- A sliding shelf for lab samples in a heated, dry cabinet with glass sides. Users look through it from above.
- Runs in two rails with grooves 4.8 mm high. The grooves' backs are 260 mm apart, and their ledges reach 6 mm inward.
- Datum, the rails' front ends: the rails run 312 mm back, a warm rear wall (about 70 °C) stands at 317 mm, and the shut door is 15 mm in front. The front opening is 270 mm wide.
- The rails' front end faces are flat and 3 mm wide outside the groove's back.
- It must stop by itself when pushed home, without touching the rear wall, and pull right out.
- Carries 25 N spread out, in air up to 60 °C.
- Air must pass between levels. Washed in warm water with mild detergent.
- 2,400 a year.

Samples must be seen through the shelf, so it is clear acrylic, which stands the 60 °C air and mild detergent. It is injection moulded, since the ribs, stops and 40 holes then come in one shot.

The plate is 258 x 320 x 4 mm: 1 mm of play at each side and 0.8 mm in the groove. Under 25 N it sags about 5 x 25 x 250³/(384 x 3000 x 1707) = 1 mm at room temperature. Creep at 60 °C has to be tested.

Two lugs at the front, 3.5 mm wide and 6 mm deep, meet the rails' ends and stop the rear edge 3 mm before the warm wall. Nothing blocks the way out.

Ten rows of four 10 mm holes let air through. One lengthwise rib and nine cross ribs, 1 mm high, run between them underneath. They end 8 mm from the edges, clear of the rails' ledges. Holes and edges have 1° of draft.

The model, in FreeCAD:

```python
"""Shelf. The origin is the middle of the plate's underside, with z up and the front at -y; the rails' front ends lie at y = -154."""

import math

import FreeCAD as App
import Part
from FreeCAD import Vector

SHELF_W, SHELF_D, SHELF_T, SHELF_RIB, SHELF_RIB_W, SHELF_RIM = 258, 320, 4, 1, 1.8, 8
SHELF_LUG = (3.5, 6)  # meets the rail's end, and keeps the shelf 3 off the warm rear wall
SHELF_HOLE, SHELF_COLUMNS, SHELF_ROWS, SHELF_PITCH = 10, (-94, -28, 28, 94), 10, 30.5

draft = SHELF_T * math.tan(math.radians(1))


def outline(z, inset):
    """The shelf's outline at height z, drawn in by inset."""
    x = SHELF_W / 2 - inset
    y = SHELF_D / 2 - inset
    lug_x = x + SHELF_LUG[0]
    lug_y = -SHELF_D / 2 + SHELF_LUG[1] - inset
    right = [
        (lug_x, -y, 1 - inset),
        (lug_x, lug_y, 1 - inset),
        (x, lug_y, 0.8 + inset),
        (x, y, 3 - inset),
    ]
    corners = right + [(-cx, cy, r) for cx, cy, r in reversed(right)]
    points = [Vector(cx, cy, z) for cx, cy, r in corners]

    arcs = []
    for i, (cx, cy, r) in enumerate(corners):
        p = points[i]
        start = p + (points[i - 1] - p).normalize() * r
        end = p + (points[(i + 1) % len(points)] - p).normalize() * r
        centre = start + end - p
        middle = centre + (p - centre).normalize() * r
        arcs.append((start, middle, end))

    edges = []
    for i, (start, middle, end) in enumerate(arcs):
        edges.append(Part.Arc(start, middle, end).toShape())
        edges.append(Part.LineSegment(end, arcs[(i + 1) % len(arcs)][0]).toShape())
    return Part.Wire(edges)


shelf = Part.makeLoft([outline(0, 0), outline(SHELF_T, draft)], True, True)

# centre rib, and a cross rib between the rows of holes; they end short of the rails
rib_l = SHELF_D - 2 * SHELF_RIM
ribs = [Part.makeBox(SHELF_RIB_W, rib_l, SHELF_RIB, Vector(-SHELF_RIB_W / 2, -rib_l / 2, -SHELF_RIB))]
cross_l = SHELF_W - 2 * SHELF_RIM
for i in range(SHELF_ROWS - 1):
    y = (i - (SHELF_ROWS - 2) / 2) * SHELF_PITCH
    ribs.append(
        Part.makeBox(cross_l, SHELF_RIB_W, SHELF_RIB, Vector(-cross_l / 2, y - SHELF_RIB_W / 2, -SHELF_RIB))
    )
shelf = shelf.multiFuse(ribs).removeSplitter()

holes = []
for x in SHELF_COLUMNS:
    for i in range(SHELF_ROWS):
        y = (i - (SHELF_ROWS - 1) / 2) * SHELF_PITCH
        holes.append(Part.makeCone(SHELF_HOLE / 2 - draft, SHELF_HOLE / 2, SHELF_T, Vector(x, y, 0)))
shelf = shelf.cut(Part.makeCompound(holes))

result = shelf
Part.show(result)
```
